This cover closes the electronics bay of a benchtop instrument; 1,500 a year. x is from the centre plane (right positive, seen from the front), y back from the cabinet's front, z up from the bench.

- Cabinet: its rear edge runs in side view through (y 328, z 15), (335, 107), (414, 200) and (417, 330). Inside it is 353 mm wide at z 15, 341 at z 330, and 349 high. The cover must lap inside it.
- Base: ends at y 394 to 396, below z 17. Its sides close in from x ±165 at y 330 to ±158 at the rear corners, which are rounded. The chassis floor on it ends at x ±155.
- M4 screws at x ±120: z 34 and 194 onto a panel at y 469, z 300 onto posts ending at y 467.
- Mains inlet 50 x 56 at x -75, z 62, reaching y 476; ports 56 x 17 at x 65, z 36.
- Fan with a 76 mm bore blows out at x 0, z 140. Air enters above z 205, where the panel ends.

Stay within y 490. Mains is inside: flame class V-0, no opening for a finger. Handling loads only.

Vents, sockets and screws all face the rear, so one moulding with one straight pull makes the cover. PC-ABS V0 meets the flame rating; the wall is 3 mm.

Its rear face lies at y 477, 1 mm beyond the inlet's switch. The rim follows the cabinet's edge 8 mm further forward, so the lap hides the joint.

Underneath, the cover has no floor in front of y 397, and the gap between its side walls and the base's rear corners grows to about 13 mm. The test finger is 12 mm, and on the left the supply's mains terminals lie some 60 mm from the gap. So each side wall has an inward shelf over the gap, its underside near z 21, reaching in to about x ±158 from y 360 back to where the tapering wall meets it, near y 424. In front of y 360 the gap is at most about 10 mm. The shelf leaves about 4 mm above the base and 3 mm beside the chassis floor, too little for a finger. It thins from 2.7 mm at the rear to 1.6 mm at the front, half a degree a face, and so leaves the mould in the same straight pull.

Six 9 mm bosses with 4.8 mm holes stand 5 mm off the inner face where they meet the panel and 7 mm where they meet the posts. All six therefore seat together.

There are two vent fields, one behind the fan and one at z 280 for the intake. Each has 11 slots of 4 x 70 mm at 8 mm pitch, about 30 cm² open. The fan's bore is 45 cm², so some flow is given up to keep fingers out. The socket openings are 52 x 58 and 64 x 25 mm, which leaves room round the inlet and for network plugs.

The model, in CadQuery:

```python
"""Rear cover."""

from math import radians, sin
import cadquery as cq

WALL = 3
EDGE = 8
DRAFT = 1
SHELL_TRIM = ((-20, -25, 0), (11, -25, 0), (60, 31, 15), (328, 15, 8), (335, 107, 60), (414, 200, 40), (417, 330, 30), (409, 380, 0), (-20, 380, 0))
BACK_Y = 477
COVER_PROFILE = ((300, 9), (BACK_Y, 13), (BACK_Y, 331), (419, 348.7), (300, 350.5))
COVER_FACETS = (((175.6, 330, 20), (1, 0.01, 0.013)), ((171, 417, 200), (1, 0.42, 0)), ((173, 392, 10), (1, 0.45, -0.25)), ((160, 405, 353.5), (1, 0.01, 0.4)))
COVER_LAP = 8
BASE_END = 395
SPACER_L = 110
VENT, VENT_PITCH, VENT_COUNT, VENTS_Z = (4, 70), 8, 11, (140, 280)
SHEET = 2
FLOOR_Z = 20
REAR_Y = 355
PANEL_Y = REAR_Y + SHEET + SPACER_L
PANEL_TOP = 205
PCB = 1.6
STANDOFF = 8
COMPUTER_AT = (65, 427)
PORTS = (56, 17)
INLET = (50, 56)
INLET_AT = (-75, 62)
SHELF, SHELF_AT, SHELF_Y, SHELF_DRAFT = (20, 2.8), (168, 22), (360, 430), 0.5  # section at its rear end; the side wall cuts it short

COMPUTER_Z = FLOOR_Z - SHEET + STANDOFF
COVER_SCREWS = [(side * 120, z) for side in (1, -1) for z in (34, 194, 300)]  # into the rear panel, through it into a spacer, and into a spacer


def cover_core():
    """A side profile cut by mirrored facets, all faces EDGE inside the cover's."""
    core = cq.Workplane("YZ").polyline(COVER_PROFILE).close().offset2D(-EDGE, "intersection").extrude(250, both=True)
    for (x, y, z), (a, b, c) in COVER_FACETS:
        for side in (1, -1):
            plane = cq.Plane(origin=(side * x, y, z), normal=(side * a, b, c))
            core = core.cut(cq.Workplane(plane).workplane(offset=-EDGE).rect(2000, 2000).extrude(500))
    return core


def cover_body(inset=0):
    """The core grown with all edges rounded; inset gives the faces that lie so far inside the cover."""
    skin = cover_core().solids().shell(EDGE - inset)
    outer = max(skin.val().Shells(), key=lambda shell: shell.Area())
    return cq.Workplane(obj=cq.Solid.makeSolid(outer))


def cover_trim():
    """All that lies in front of the rear cover's rim, which laps inside the shell's rear edge."""
    edge = [(y - COVER_LAP, z, r) for y, z, r in SHELL_TRIM[3:7]]
    points = [(280, -30), (BASE_END - 2, -30), (BASE_END + 2, 16), (edge[0][0], 21), *((y, z) for y, z, r in edge[1:]), (398, 380), (280, 380)]
    trim = cq.Workplane("YZ").polyline(points).close().extrude(250, both=True)
    for y, z, r in edge[1:]:
        trim = trim.edges(cq.selectors.NearestToPointSelector((0, y, z))).fillet(r)
    return trim


def windows(points, width, height, radius):
    """Rounded openings through the back wall, at (x, z) points."""
    return (
        cq.Workplane("XZ", origin=(0, BACK_Y + 1, 0))
        .pushPoints(points)
        .rect(width, height)
        .extrude(WALL + 2)
        .edges("|Y")
        .fillet(radius)
    )


def shelves():
    """Keep fingers out of the gaps beside the base's rear corners; they narrow forward, to leave the mould."""
    x, z = SHELF_AT
    return (
        cq.Workplane("XZ", origin=(0, SHELF_Y[1], 0))
        .pushPoints([(x, z), (-x, z)])
        .rect(*SHELF)
        .extrude(SHELF_Y[1] - SHELF_Y[0], taper=SHELF_DRAFT)
    )


def make_rear_cover():
    slots = [((k - VENT_COUNT // 2) * VENT_PITCH, z) for z in VENTS_Z for k in range(VENT_COUNT)]
    ports_at = (COMPUTER_AT[0], COMPUTER_Z + PCB + PORTS[1] / 2)
    cover = (
        cover_body()
        .cut(cover_body(WALL).cut(shelves()))
        .cut(cover_trim())
        .cut(windows(slots, *VENT, 1.9))
        .cut(windows([INLET_AT], INLET[0] + 2, INLET[1] + 2, 3))
        .cut(windows([ports_at], PORTS[0] + 8, PORTS[1] + 8, 2))
    )
    for x, z in COVER_SCREWS:
        length = BACK_Y - 1 - PANEL_Y - SHEET * (z < PANEL_TOP)
        pin = cq.Solid.makeCone(9 / 2, 9 / 2 - length * sin(radians(DRAFT)), length, cq.Vector(x, BACK_Y - 1, z), cq.Vector(0, -1, 0))
        cover = cover.union(cq.Workplane(obj=pin))
    holes = cq.Workplane("XZ", origin=(0, BACK_Y + 1, 0)).pushPoints(COVER_SCREWS).circle(4.8 / 2).extrude(12)
    return cover.cut(holes)


result = make_rear_cover()
```
